Under a cabinet's floor, the sides are held to the bottom rails only by tenons 10 mm long. We want a hidden reinforcement in each of the four corners, 240 a year.

The corner is formed by three flat faces at right angles: the side, 16 mm thick with upright grain; the rail, with level grain; and the underside of the floor. From the floor down to the rail's lower edge is 60 mm, and nothing may hang below that. A 4 x 40 mm countersunk screw comes through the side, 20 mm from the rail's face and 30 mm below the floor.

The worst corner takes about 750 N downward from the side, when someone hangs on the open door there. Wood moisture varies between 6 and 12%. The same piece should fit left and right, front and back.

Glue holds well on long grain and badly on end grain, so the grain stands upright. The block then offers long-grain faces to both side and rail, and meets the floor with end grain.

It is a teak block 40 x 40 mm and 60 mm high, the full height available. Its face on the side is 40 x 60 = 2,400 mm², so 750 N gives 0.31 N/mm² of shear in the glue. Against the rail the grains cross, but 60 mm of rail height moves only about 0.7 mm from driest to dampest, which a joint this small can take.

The screw pulls the side tight while the glue sets, and holds it afterwards. It reaches 24 mm into the block; the pilot is 2.8 mm wide and 26 mm deep. Because that hole is in the centre of its face, turning the block over makes it fit any corner. It is sawn from planed stock and left bare for glueing.

The model, in CadQuery:

```python
"""Corner block. Its grain stands upright, so that it is glued long grain to both side and rail"""

import cadquery as cq

FOOT_H = 28
BACK_BOTTOM_H = 80
BOTTOM_T = 20
BOTTOM_Z = FOOT_H + BACK_BOTTOM_H - BOTTOM_T
BLOCK, BLOCK_H = 40, BOTTOM_Z - FOOT_H
PILOT_4 = 2.8
BLOCK_PILOT = 26

result = (
    cq.Workplane("XY")
    .box(BLOCK, BLOCK, BLOCK_H)
    .faces("<X")
    .workplane(origin=(0, 0, 0))
    .hole(PILOT_4, BLOCK_PILOT)
)
```
